The rear half of a pallet robot's cover must come off backward, by one person, to bare battery and electronics. From the robot's middle and the floor: the body's outline is a 575 mm radius, cut off at 410 mm to each side; a metal band ends at 72 mm height; the battery's top is at 218 mm; wheels of 100 mm radius turn at each side, on the line where the front half begins. A round plate of 730 mm sinks flush into the top at 246 mm, and whatever drips from its rim has to be caught. The frame that lifts the plate moves through the top below it, 213 mm to the left and 258 mm back, and on the right its cable bows out to about 270 mm. Over each wheel the chassis carries a drip tray with hoses to the floor, 338 to 382 mm from the middle, its open top at 219.5 mm. Charging contacts at 100 mm height and a scanner at 183 mm look out of the tail, and a fixed stop button with a 30 mm head stands 332 mm to the left, 441 mm back and 110 mm up. Four posts with M5 threads wait behind the cover, 82 mm up: one at each side, 312 mm back, and two in the tail, 251 mm to each side and 514 mm back. 300 a year.

At 300 a year a large curved cover suits thermoforming: one raised tool, ABS sheet, then a router for the openings. The wall is drawn 3 mm thick; both halves are formed together, and 0.85 m² of plan stretches to about 1.4 m² of skin, so the sheet has to start at 5 mm. The form has to leave that tool, so the skirt leans 1.5°, the flank 7° and the wall of the well 3°. The well takes the sinking plate; its rim has a radius of 370 mm. At its foot runs a gutter, 7 mm below the well's floor, with drain holes at the seam above the wheels, which empty into the drip trays and not onto the tyres. The gutter's underside is at 220 mm, 2 mm over the battery. Wheel arches have a radius of 111 mm. The tail has a window 282 mm wide for the contacts and a slot of 360 x 31 mm for the scanner. The stop button stays on the chassis and passes through a 60 mm hole, so no lead holds the cover back. Four screws fix it, in 6.6 mm holes for M5, as ABS grows with heat.

CAD program (CadQuery, mm):

```python
"""Tail shell. The service cover: behind four screws lie battery, fuses, drives and computer, and no lead goes to it"""

import math
import cadquery as cq


def sin(degrees):
    return math.sin(math.radians(degrees))


def cos(degrees):
    return math.cos(math.radians(degrees))


def tan(degrees):
    return math.tan(math.radians(degrees))


def by_bearing(bearing, radius):
    """A place in plan, by its angle from the nose toward the left side."""
    return radius * sin(bearing), -radius * cos(bearing)


SIDES = (1, -1)  # left, right
AFT = (0, 1, 0)
CLEAR = {3: 3.4, 4: 4.5, 5: 5.5, 6: 6.6, 8: 9, 10: 11, 12: 13.5, 16: 17.5}  # ISO 273, medium
COVER_HOLE = CLEAR[6]  # for M5: shell and bands are long, and grow with heat
BODY_R = 575
HALF_W = 410
CORNER_R = 140
CORNER_X = HALF_W - CORNER_R
CORNER_AT = math.degrees(math.asin(CORNER_X / (BODY_R - CORNER_R)))
CORNER_Y = (BODY_R - CORNER_R) * cos(CORNER_AT)
ARCH_R, BROW_LIP, BROW_FLARE, BROW_ROUND = 111, 4, 40, 7  # the arch has a brow where the flank leans away from it
SHELL_T, SHELL_INSET, SHELL_FOOT, SHELL_TOP, WELL_R, CROWN_R, FACE_LEAN, SKIRT_LEAN = 3, 3, 73, 246, 370, 378, 4, 1.5
SEAM = 1  # over the arches: the halves draw off fore and aft under the lifting plate
WELL_FLOOR, GUTTER_R, GUTTER_Z, WELL_DRAFT, WELL_ROUND, DRAIN_X, DRAIN_D = 230, 352, 223, 3, 4, 360, 12  # catches what is spilt
WELL_OPENING = [(219, -218), (219, 266), (-278, 266), (-278, -150), (-222, -218)]  # round the lift frame and its cable
OPENING_R = GUTTER_R - 2 * (WELL_FLOOR - GUTTER_Z)  # the opening's corners end here, so that the gutter's inner bank runs all round
SHELL_ROWS = [  # bearing from the nose; lean below and above the crease; height of crease and shoulder; slope above the shoulder; leg of its round
    (0, FACE_LEAN, FACE_LEAN, 80, 184, 33, 4),
    (14, FACE_LEAN, FACE_LEAN, 80, 184, 33, 4),
    (22, FACE_LEAN, FACE_LEAN, 80, 184, 43, 4),
    (30, FACE_LEAN, FACE_LEAN, 80, 184, 41, 4),
    (40, FACE_LEAN, FACE_LEAN, 80, 184, 48, 4),
    (46, FACE_LEAN, FACE_LEAN, 81, 188, 45, 5),
    (51, SKIRT_LEAN, 6, 89, 198, 39, 8),
    (62, SKIRT_LEAN, 7, 100, 218, 35, 9),
    (75, SKIRT_LEAN, 7, 118, 229, 43, 7),
    (90, SKIRT_LEAN, 7, 134, 233, 45, 6),
    (105, SKIRT_LEAN, 7, 150, 233, 38, 7),
    (120, SKIRT_LEAN, 7, 162, 232, 24, 10),
    (132, SKIRT_LEAN, 7, 174, 231, 20, 12),
    (150, SKIRT_LEAN, 7, 182, 231, 20, 12),  # the tail
    (180, SKIRT_LEAN, 7, 182, 231, 20, 12),
]
SHELL_SCREW_Y, SHELL_SCREW_Z = 312, 82
TAIL_SCREW_AT = 154  # bearing of two more screws, which carry the tail half's overhang
TAIL_WINDOW, TAIL_SLOT, WINDOW_R = (282, 60, 130), (360, 166, 197), 8  # for the charging contacts and the rear scanner: width, from, to
TAIL_STOP_AT = 143
TAIL_STOP_Z = 110
TAIL_STOP_WAY = 60
BOND = 0.2  # the brow's face lies so far under the skirt's
WHEEL_R = 100


def reach(bearing, inset):
    """Distance from the middle to the body's outline, drawn in by inset, at that bearing."""
    a, hub = min(abs(bearing), abs(180 - abs(bearing))), BODY_R - CORNER_R
    if a <= CORNER_AT:
        return BODY_R - inset
    if (HALF_W - inset) * cos(a) <= CORNER_Y * sin(a):
        return (HALF_W - inset) / sin(a)
    return hub * cos(a - CORNER_AT) + math.sqrt((CORNER_R - inset) ** 2 - (hub * sin(a - CORNER_AT)) ** 2)


def shell_row(bearing):
    """The shell's row at any bearing, on curves that pass through the given rows and never overshoot them."""
    rows, level = SHELL_ROWS, [0] * len(SHELL_ROWS[0])
    rates = [[(v - u) / (q[0] - p[0]) for u, v in zip(p, q)] for p, q in zip(rows, rows[1:])]
    slopes = [level, *([2 * p * q / (p + q) if p * q > 0 else 0 for p, q in zip(*pair)] for pair in zip(rates, rates[1:])), level]
    k = min(sum(r[0] <= bearing for r in rows), len(rows) - 1) - 1
    h = rows[k + 1][0] - rows[k][0]
    t = (bearing - rows[k][0]) / h
    return [(1 + 2 * t) * (1 - t) ** 2 * u + t * (1 - t) ** 2 * h * p + t * t * (3 - 2 * t) * v + t * t * (t - 1) * h * q for u, v, p, q in zip(rows[k], rows[k + 1], slopes[k], slopes[k + 1])][1:]


def skin_line(bearing, depth, foot):
    """Skirt, flank, shoulder round, hood and top at one bearing, depth under the outer skin."""
    below, above, crease, shoulder, slope, leg = shell_row(bearing)
    at = lambda r, z: cq.Vector(*by_bearing(bearing, r), z)
    wall = lambda z: reach(bearing, SHELL_INSET + depth + (min(z, crease) - SHELL_FOOT) * tan(below) + max(z - crease, 0) * tan(above))
    rise = tan(slope) * (reach(bearing, 10) - reach(bearing, 11))
    knee, top, leg = shoulder - depth * (math.hypot(1, rise) - rise), SHELL_TOP - depth, leg - depth * tan((90 - above - slope) / 2)
    points = [at(wall(z), z) for z in (foot, crease, knee - leg, knee)]
    points += [at(wall(knee) - leg * cos(slope), knee + leg * sin(slope)), at(wall(knee) - (top - knee) / tan(slope), top), at(CROWN_R, top), at(WELL_R - 10, top)]
    return [
        cq.Edge.makeLine(*points[:2]),
        cq.Edge.makeLine(*points[1:3]),
        cq.Edge.makeBezier(points[2:5]),
        cq.Edge.makeBezier(points[4:7]),
        cq.Edge.makeLine(*points[6:]),
    ]


def skin(outer, inner=None, foot=SHELL_FOOT, span=(0, 180)):
    """The left half of the layer between two depths under the shell's skin; without inner, of a ring of all that lies under the first."""
    sections = []
    for bearing in range(span[0], span[1] + 1, 2):
        front = skin_line(bearing, outer, foot)
        low, high = front[0].startPoint(), front[-1].endPoint()
        if inner:
            back = skin_line(bearing, inner, foot)
        else:
            back = [cq.Edge.makeLine(cq.Vector(high.x, high.y, foot), high - cq.Vector(0, 0, 1))]
        top = cq.Edge.makeLine(high, back[-1].endPoint())
        bottom = cq.Edge.makeLine(back[0].startPoint(), low)
        sections.append(cq.Wire.assembleEdges([*front, top, *back[::-1], bottom]))
    return cq.Solid.makeLoft(sections)


def well(depth, foot=SHELL_FOOT):
    """All that lies under the well's rim, gutter and floor, from depth under their skin."""
    top, low, floor = SHELL_TOP - depth, GUTTER_Z - depth, WELL_FLOOR - depth
    rim, ramp = WELL_R + depth * tan(45 - WELL_DRAFT / 2), GUTTER_R - depth * tan(22.5)
    outer, inner = WELL_ROUND + SHELL_T - depth, WELL_ROUND + depth
    corners = [((rim, top), outer), ((rim - (top - low) * tan(WELL_DRAFT), low), inner), ((ramp, low), inner), ((ramp - floor + low, floor), outer)]
    profile = cq.Sketch().polygon([(0, foot), (CROWN_R - 1, foot), (CROWN_R - 1, top), *[at for at, _ in corners], (0, floor), (0, foot)])
    for at, radius in corners:
        profile = profile.vertices(cq.selectors.NearestToPointSelector((*at, 0))).fillet(radius).reset()
    return cq.Workplane("XZ").placeSketch(profile).revolve(360, (0, 0, 0), (0, 1, 0))


def brow(depth):
    """All that lies under the left arch's brow, from depth under its skin: a cone, whose face carries on the skirt."""
    face = cq.Plane((HALF_W - SHELL_INSET - BOND - depth, 0, SHELL_FOOT), AFT, (cos(SKIRT_LEAN), 0, sin(SKIRT_LEAN)))
    radius = ARCH_R + BROW_LIP - depth * tan(45 - BROW_FLARE / 2)
    cone = cq.Solid.makeCone(radius, radius + 15 * tan(BROW_FLARE), 15, face.toWorldCoords((0, WHEEL_R - SHELL_FOOT, 0)), face.zDir * -1)
    upper = cq.Workplane(origin=(HALF_W, 0, WHEEL_R - depth)).box(400, 400, 400, centered=(True, True, False))
    return cq.Workplane(obj=cone).edges(cq.selectors.RadiusNthSelector(0)).fillet(BROW_ROUND - depth).intersect(upper)


def facing(bearing, radius, z, lean=0):
    """A plane that looks out at that bearing and leans back; its x runs toward greater bearings."""
    return cq.Plane((*by_bearing(bearing, radius), z), (cos(bearing), sin(bearing), 0), (sin(bearing) * cos(lean), -cos(bearing) * cos(lean), sin(lean)))


def tail_opening(width, low, high):
    return (
        cq.Workplane("XZ", origin=(0, CORNER_Y, (low + high) / 2))
        .rect(width, high - low)
        .extrude(-BODY_R)
        .edges("|Y")
        .fillet(WINDOW_R)
    )


def well_opening():
    return (
        cq.Workplane()
        .polyline(WELL_OPENING)
        .close()
        .extrude(SHELL_TOP)
        .intersect(cq.Workplane().circle(OPENING_R).extrude(SHELL_TOP))
        .edges("|Z")
        .fillet(WINDOW_R)
    )


TAIL_STOP_X = (BODY_R - SHELL_INSET - SHELL_T) * sin(TAIL_STOP_AT)
SHELL_SEAT_X = HALF_W - SHELL_INSET - (SHELL_SCREW_Z - SHELL_FOOT) * tan(SKIRT_LEAN)
SHELL_SEATS = [  # on the left
    cq.Plane((SHELL_SEAT_X, SHELL_SCREW_Y, SHELL_SCREW_Z), AFT, (cos(SKIRT_LEAN), 0, sin(SKIRT_LEAN))),
    facing(TAIL_SCREW_AT, SHELL_SEAT_X - HALF_W + BODY_R, SHELL_SCREW_Z, SKIRT_LEAN),
]

# left side, with its arch, openings and screw holes
shell = (
    cq.Workplane(obj=skin(0, SHELL_T))
    .union(brow(0).cut(cq.Workplane(obj=skin(SHELL_T / 2, span=(66, 114)))))
    .cut(brow(SHELL_T))
    .cut(cq.Workplane("YZ", origin=(HALF_W, 0, WHEEL_R)).circle(ARCH_R).extrude(30, both=True))
    .cut(tail_opening(*TAIL_WINDOW))
    .cut(tail_opening(*TAIL_SLOT))
)
for seat in SHELL_SEATS:
    shell = shell.cut(cq.Workplane(seat).circle(COVER_HOLE / 2).extrude(2 * SHELL_T, both=True))

# both sides, open at the crown for the well
shell = shell.mirror("YZ", union=True)
shell = shell.cut(cq.Workplane(origin=(0, 0, SHELL_TOP)).circle(CROWN_R - 1).extrude(10, both=True))

drains = cq.Workplane().pushPoints([(s * DRAIN_X, 0) for s in SIDES]).circle(DRAIN_D / 2).extrude(SHELL_TOP)
shell = shell.union(well(0).cut(well(SHELL_T)).cut(well_opening()).cut(drains))

# the tail half
shell = shell.intersect(cq.Workplane(origin=(0, SEAM / 2, 0)).box(2 * BODY_R, BODY_R, BODY_R, centered=(True, False, False)))
shell = shell.cut(cq.Workplane("XZ", origin=(TAIL_STOP_X, CORNER_Y, TAIL_STOP_Z)).circle(TAIL_STOP_WAY / 2).extrude(-BODY_R))

result = shell
```
